At each corner of a small quadcopter, something has to hang the propeller guard from the frame plate and also give the craft a foot to land on. Measure from the motor's axis and the plate's underside. The motor bolts up beneath the plate with four M2 x 6 screws on a 9 mm circle, 45 degrees from outward. They pass 2 mm of plate and should enter the motor by 2 mm, so the part between is clamped.

The guard is 6 mm thick with its top 18 mm down. It has three sockets, 2.8 x 5.1 mm, at 40.3 mm radius: one facing outward and one 72 degrees to either side. A 73 mm propeller turns between, from 15 mm down. The ground is 37 mm down. A bump puts some 35 N on the guard ring. Four posts near the craft's middle hold the guard too, each by an M2 screw from below; once these screws are out, the guard must come off the legs by hand. One craft uses four, so 1,200 a year.

At 1,200 a year a simple mould pays, so this is PA6, hard enough to be clamped against a motor and tough enough to snap. The screws fix the hub at 2 mm thick.

Three bowed legs pass over the propeller and drop to the sockets. They taper from 5.4 mm towards 3.9 mm, with a 2 mm wide rib under the bow. Flanks have 1 degree of draft and the tenons lean 3 degrees, so two plates form everything without undercuts.

The side legs end in two prongs with barbs 5.9 mm wide, which catch 0.4 mm each side under the 5.1 mm socket. A prong about 1.2 mm wide and 6 mm long bends that far at 1.5 x 1.2 x 0.4/6² = 2% strain. A pinch frees it. The outer leg has no barb: it slides in its socket and runs on to the ground, so its bow cushions the landing.

CAD program (CadQuery, mm):

```python
"""Arch."""

from math import hypot, radians, tan
import cadquery as cq

GUARD_Z, GUARD_H = 13, 6
PLATE_Z = 37
GUARD_TOP = GUARD_Z + GUARD_H
PRINT_CLEAR = 2.4
MOTOR_PCD = 9
BOSS_R = 43
SOCKET_R = 40.3
HUB_R, HUB_T, HUB_HOLE, HUB_BLEND, HUB_BLEND_TO = 7.8, 2, 3.2, 2.5, 12
LEG_SPREAD, LEG_ROOT_W, LEG_END_W, RIB_W = 72, 5.4, 3.9, 2  # widths at the level of the plate
DRAFT, TENON_LEAN = 1, 3
TENON_T, TENON_L, SHOULDER = 2.2, GUARD_H + 0.2, 1
TENON_SHIFT = TENON_L * tan(radians(TENON_LEAN))
TENON_FROM = SOCKET_R - (TENON_T + TENON_SHIFT) / 2
LEG_DROP = PLATE_Z - GUARD_TOP
LEG_TOP = ((HUB_BLEND_TO, 0), (25, 1.4), (31, 4), (36, 8.1), (39.5, 13.1), (TENON_FROM + TENON_T, LEG_DROP))
LEG_UNDER = ((HUB_BLEND_TO, HUB_T), (24.6, 3.4), (30, 5.8), (34.2, 9.5), (36.9, 13.9), (TENON_FROM - SHOULDER, LEG_DROP))
RIB_UNDER = ((HUB_BLEND_TO, 2.9), (24.4, 4.3), (29.6, 6.6), (33.7, 9.9), (37.6, 13.9))
RIB_TOP = ((35, 8.8), (30.5, 5), (25, 2.4), (HUB_R, 1))  # inside the bow
BARB_W, BARB_L, BARB_TIP_W, BARB_TIP_T, PRONG_SLIT = 5.9, 2.2, 4.4, 1.8, 2.2
FOOT_W, FOOT_TIP = 4.6, 1.8  # the foot slides in its socket, so that its bow is the landing spring


def leg_underside():
    """A leg's side toward the motor, from the hub to the end of its tenon, as (radius, height)."""
    bow = [(r, -depth) for r, depth in LEG_UNDER]
    return bow, [bow[-1], (TENON_FROM, -LEG_DROP), (TENON_FROM + TENON_SHIFT, -LEG_DROP - TENON_L)]


def prong_slit():
    """The room between a side leg's prongs, drawn out along the leg."""
    depth = TENON_L + BARB_L + 1
    half, spread = PRONG_SLIT / 2, depth * tan(radians(DRAFT))
    return (
        cq.Workplane("YZ", origin=(SOCKET_R - TENON_T, 0, -LEG_DROP - 0.1))
        .polyline([(-half, 0), (-half - spread, -depth), (half + spread, -depth), (half, 0)])
        .close()
        .extrude(2 * TENON_T)
        .edges("|X and >Z")
        .fillet(0.8)
    )


def arch_leg(foot):
    """One leg along +x: a ribbed bow, a shoulder on the guard, and a tenon through it that ends in a foot or in two barbed prongs."""
    top, rib, rib_top = ([(r, -depth) for r, depth in row] for row in (LEG_TOP, RIB_UNDER, RIB_TOP))
    under, tenon = leg_underside()
    root, end, end_z = HUB_R - 1, TENON_FROM + TENON_SHIFT + TENON_T / 2, -LEG_DROP - TENON_L
    leg = (
        cq.Workplane("XZ")
        .spline(top, tangents=[(1, 0), (0.2, -1)])
        .polyline([*tenon, (end + TENON_T / 2, end_z), top[-1]])
        .spline(under, tangents=[(1, 0), (0.15, -1)])
        .polyline([under[0], (root, -HUB_T), (root, 0), top[0]])
        .wire()
        .extrude(LEG_ROOT_W, both=True)
    )

    sections = []
    for z in (1, end_z - 1):  # the flanks
        grown = -z * tan(radians(DRAFT))
        corners = [
            cq.Vector(r, k * (width / 2 + grown), z)
            for r, width, k in ((0, LEG_ROOT_W, -1), (BOSS_R, LEG_END_W, -1), (BOSS_R, LEG_END_W, 1), (0, LEG_ROOT_W, 1))
        ]
        sections.append(cq.Wire.makePolygon(corners, close=True))
    leg = leg.intersect(cq.Workplane(obj=cq.Solid.makeLoft(sections)))

    spine = (
        cq.Workplane("XZ")
        .spline(rib, tangents=[(1, 0), (0.7, -1)])
        .polyline([rib[-1], *rib_top, rib[0]])
        .wire()
        .extrude(RIB_W / 2, both=True)
    )
    leg = leg.union(spine)

    if foot:
        wide, tip_z, tip_t, tip_w = FOOT_W, -PLATE_Z, FOOT_TIP, FOOT_TIP
    else:
        wide, tip_z, tip_t, tip_w = BARB_W, end_z - BARB_L, BARB_TIP_T, BARB_TIP_W
    tip = (
        cq.Workplane("XY", origin=(end, 0, end_z))
        .rect(TENON_T, wide)
        .workplane(offset=tip_z - end_z)
        .rect(tip_t, tip_w)
        .loft()
    )
    leg = leg.union(tip)
    if foot:
        return leg.faces("<Z").edges().fillet(0.6)
    return leg.cut(prong_slit())


foot, side = arch_leg(True), arch_leg(False)

hub = cq.Workplane("XY").circle(HUB_R).extrude(-HUB_T)
arm = (
    cq.Workplane("XY", origin=(HUB_BLEND_TO / 2, 0, 0))
    .rect(HUB_BLEND_TO, LEG_ROOT_W - 0.2)
    .extrude(-HUB_T)
)
for angle in (0, LEG_SPREAD, -LEG_SPREAD):
    hub = hub.union(arm.rotate((0, 0, 0), (0, 0, 1), angle))
hub = (
    hub.edges("|Z")
    .filter(lambda e: abs(hypot(e.Center().x, e.Center().y) - HUB_R) < 0.01)
    .fillet(HUB_BLEND)
)

arch = hub.union(foot)
for angle in (LEG_SPREAD, -LEG_SPREAD):
    arch = arch.union(side.rotate((0, 0, 0), (0, 0, 1), angle))

result = (
    cq.Workplane("XY")
    .add(arch.val())
    .pushPoints([(0, 0)])
    .hole(HUB_HOLE)
    .polarArray(MOTOR_PCD / 2, 45, 360, 4)
    .hole(PRINT_CLEAR)
)
```
